Ten times a year we need the bare board, outline and drilling, of a two-handed controller whose users like to add their own sensors. It also carries the controller's legs, which screw on below.

Datum: midway between the front screws, x to the right, y to the rear. M3 screws are at (±54, 0) and (±48, 78.5). Eight push buttons lie on 10 mm radii round (±40, 59), to the front, rear, left and right; each has four legs on a 6.5 x 4.5 mm rectangle. Two thumb sticks at (±41, 24) have four legs at 2.54 mm pitch, in a row 6.5 mm in front of the centre.

A processor module centred at (0, 67.5) has two rows of 14 pins at 2.54 mm pitch, 15.24 apart. A four-pole connector at 2.5 mm pitch takes the lead to the robot, from below. All legs are 0.6 mm thick. A thumb presses with about 10 N.

Users who add sensors need somewhere to solder them. Beside each row of processor pins I drill two more columns of 14 holes on the same 2.54 mm pitch, 56 in all, so that a wire can be soldered next to the pin it serves.

The other holes follow the parts: 1.0 mm for 0.6 mm legs, and 3.2 mm for the screws. The lead's connector sits at (-26, 80), near the rear edge, so its lead leaves away from the hands.

The outline is 125 mm wide and 94.5 mm deep. A bay at the front, 59 mm wide at its mouth and 30.5 mm deep, leaves a lobe for each hand. The rear corners are cut back to follow the narrower rear screws.

Etched FR4, 1.6 mm thick, carries the thumbs without a frame, because sticks and buttons all lie between the front and rear screws, 78.5 mm apart.

The model, in CadQuery:

```python
"""Gamepad board."""

import cadquery as cq

PIN_PITCH = 2.54
M3_CLEAR = 3.2
PCB = 1.6
XH_PITCH = 2.5
PIN_HOLE = 1
PAD_BOARD_HALF = [(20, 22), (29.5, -8.5), (62.5, -8.5), (62.5, 59), (55, 86)]
FRONT_SCREW, REAR_SCREW = (54, 0), (48, 78.5)
PAD_SCREWS = [(side * x, y) for x, y in (FRONT_SCREW, REAR_SCREW) for side in (-1, 1)]
BUTTON_AT = (40, 59)
BUTTON_R = 10
BUTTONS = [(side * BUTTON_AT[0] + dx * BUTTON_R, BUTTON_AT[1] + dy * BUTTON_R) for side in (-1, 1) for dx, dy in ((0, 1), (1, 0), (0, -1), (-1, 0))]
BUTTON_PINS = [(x, y) for x in (-3.25, 3.25) for y in (-2.25, 2.25)]
STICKS = [(-41, 24), (41, 24)]
STICK_PINS = [(x, y) for x in (-3.81, -1.27, 1.27, 3.81) for y in (-6.5,)]
MODULE_AT = (0, 67.5)
MODULE_PINS = [(side * 3 * PIN_PITCH, (6.5 - k) * PIN_PITCH) for side in (-1, 1) for k in range(14)]
BREAKOUT_HOLES = [(side * column * PIN_PITCH, MODULE_AT[1] + (6.5 - k) * PIN_PITCH) for side in (-1, 1) for column in (5, 6) for k in range(14)]
PAD_HEADER = (-26, 80)  # under the board


def row(count, pitch=XH_PITCH):
    return [((k - (count - 1) / 2) * pitch, 0) for k in range(count)]


def at_each(places, pins):
    return [(x + dx, y + dy) for x, y in places for dx, dy in pins]


def both_sides(half):
    return [*half, *[(-x, y) for x, y in reversed(half)]]


board = (
    cq.Workplane("XY")
    .polyline(both_sides(PAD_BOARD_HALF))
    .close()
    .pushPoints(PAD_SCREWS)
    .circle(M3_CLEAR / 2)
    .pushPoints([*at_each(BUTTONS, BUTTON_PINS), *at_each(STICKS, STICK_PINS), *at_each([MODULE_AT], MODULE_PINS),
                 *at_each([PAD_HEADER], row(4)), *BREAKOUT_HOLES])
    .circle(PIN_HOLE / 2)
    .extrude(PCB)
)

result = board
```
